- Job: one of four feet under a 54 kg battery module, which stands on a floor or on a like module.
- Datum: the foot's centre, on the underside of a steel base rail. The rail is flat over a width of 25 mm and 170 mm long, and has M4 nuts at 21 mm to each side of the centre, along its length.
- The rail must sit 7 mm above the ground.
- Under some feet, the module below has a central cone, 3.5 high, 12 across at its base and 5 at its tip. Two people lower the module by hand, so it should find the cone from 5 mm off. All four feet are alike.
- Load: 400 N each.
- Wet floors, outdoors.
- 40,000 a year.

At 40,000 a year a small mould pays, and PA6-GF30 is stiff and does not rust on a wet floor. The foot is 66 x 24 x 7 mm, so it stays on the rail's flat.

A solid block would sink as it cools, so it is a shell of 2.4 mm with three round pillars, 14.5 across. The outer two carry the load straight to the rail; the funnel's mouth is wider than the middle one and keeps it off the ground. Two rings of 90 mm² take 400 / 180 = 2.2 MPa even without the shell's wall, which is little for PA6-GF30. The outer pillars take the screws. Their heads lie in 9.8 mm bores, 3.6 deep, so a 3.1 mm head stays 0.5 off the ground, on a 3.4 mm seat.

The middle pillar holds the funnel. Its mouth is 16.5 across, so a 5 mm tip is caught from (16.5 - 5) / 2 = 5.75 mm off. It narrows to about 8.1 at 2.2 deep, where the cone measures 7.6, and that leaves roughly 0.25 mm a side. Every hollow opens up or down, so a plain two-plate mould makes it.

CAD program (OpenSCAD, mm):

```openscad
// Foot, drawn upside down: the face on the rail lies on z = 0, and the sole above it on z = 7. The funnel in the sole takes a locator of the module below.

$fn = 96;

CLEAR = 4.5;  // M4
FOOT_L = 66;
FOOT_W = 24;
FOOT_H = 7;
FOOT_R = 6;
FOOT_WALL = 2.4;
FOOT_ROOT_R = 0.7;
FOOT_BOSS = 14.5;
FOOT_BORE = 9.8;
FOOT_SEAT = 3.4;
FOOT_SCREWS = [[0, -21], [0, 21]];  // the screw heads nearly fill their bores
FUNNEL_MOUTH = 16.5;  // in a foot's sole
FUNNEL_THROAT = 8.2;
FUNNEL_DEEP = 2.2;
DRAFT = 1;
eps = 0.01;

// The radius at the far end of a moulded pin or hole.
function drafted(radius, length) = radius - length * tan(DRAFT);

function arc(centre, r, from, to, steps = 16) =
    [for (i = [0:steps]) let (a = from + (to - from) * i / steps) centre + r * [cos(a), sin(a)]];

// A drafted pin that narrows upwards, with a rounded top edge.
module pin(radius, length, round_r, over = 0) {
    centre = [drafted(radius, length - round_r) - round_r / cos(DRAFT), length - round_r];
    rotate_extrude()
        polygon(concat(
            [[0, -over], [drafted(radius, -over), -over]],
            arc(centre, round_r, DRAFT, 90),
            [[0, length]]
        ));
}

// A drafted block with rounded corners and a rounded top edge.
module block(w, l, r, h, round_r, over = 0) {
    hull()
        for (x = [-1, 1], y = [-1, 1])
            translate([x * (w / 2 - r), y * (l / 2 - r), 0])
                pin(r, h, round_r, over);
}

// A boss that hangs from the ceiling of the shell, with a fillet at its root.
module boss() {
    ceiling = FOOT_H - FOOT_WALL;
    z = ceiling - FOOT_ROOT_R;
    x = drafted(FOOT_BOSS / 2, FOOT_H - z) + FOOT_ROOT_R / cos(DRAFT);
    rotate_extrude()
        polygon(concat(
            [[0, 0], [drafted(FOOT_BOSS / 2, FOOT_H), 0]],
            arc([x, z], FOOT_ROOT_R, 180 - DRAFT, 90),
            [[x, ceiling + eps], [0, ceiling + eps]]
        ));
}

// A blind bore from the sole, with a fillet round its floor.
module bore(d, deep) {
    translate([0, 0, FOOT_H])
        mirror([0, 0, 1])
            pin(d / 2, deep, FOOT_ROOT_R, eps);
}

module funnel() {
    throat_r = drafted(FUNNEL_THROAT / 2, FUNNEL_DEEP);
    flare = eps * (FUNNEL_MOUTH / 2 - throat_r) / FUNNEL_DEEP;
    translate([0, 0, FOOT_H - FUNNEL_DEEP - eps])
        cylinder(r1 = throat_r - flare, r2 = FUNNEL_MOUTH / 2 + flare, h = FUNNEL_DEEP + 2 * eps);
}

module foot() {
    difference() {
        union() {
            difference() {
                block(FOOT_W, FOOT_L, FOOT_R, FOOT_H, FOOT_WALL / 2);
                block(FOOT_W - 2 * FOOT_WALL, FOOT_L - 2 * FOOT_WALL, FOOT_R - FOOT_WALL,
                      FOOT_H - FOOT_WALL, FOOT_ROOT_R, eps);
            }
            for (p = concat([[0, 0]], FOOT_SCREWS))
                translate([p[0], p[1], 0])
                    boss();
        }
        bore(FUNNEL_THROAT, FOOT_H - FOOT_WALL);
        funnel();
        for (p = FOOT_SCREWS)
            translate([p[0], p[1], 0]) {
                bore(FOOT_BORE, FOOT_H - FOOT_SEAT);
                translate([0, 0, -eps])
                    cylinder(d = CLEAR, h = FOOT_SEAT + 2 * eps);
            }
    }
}

foot();
```
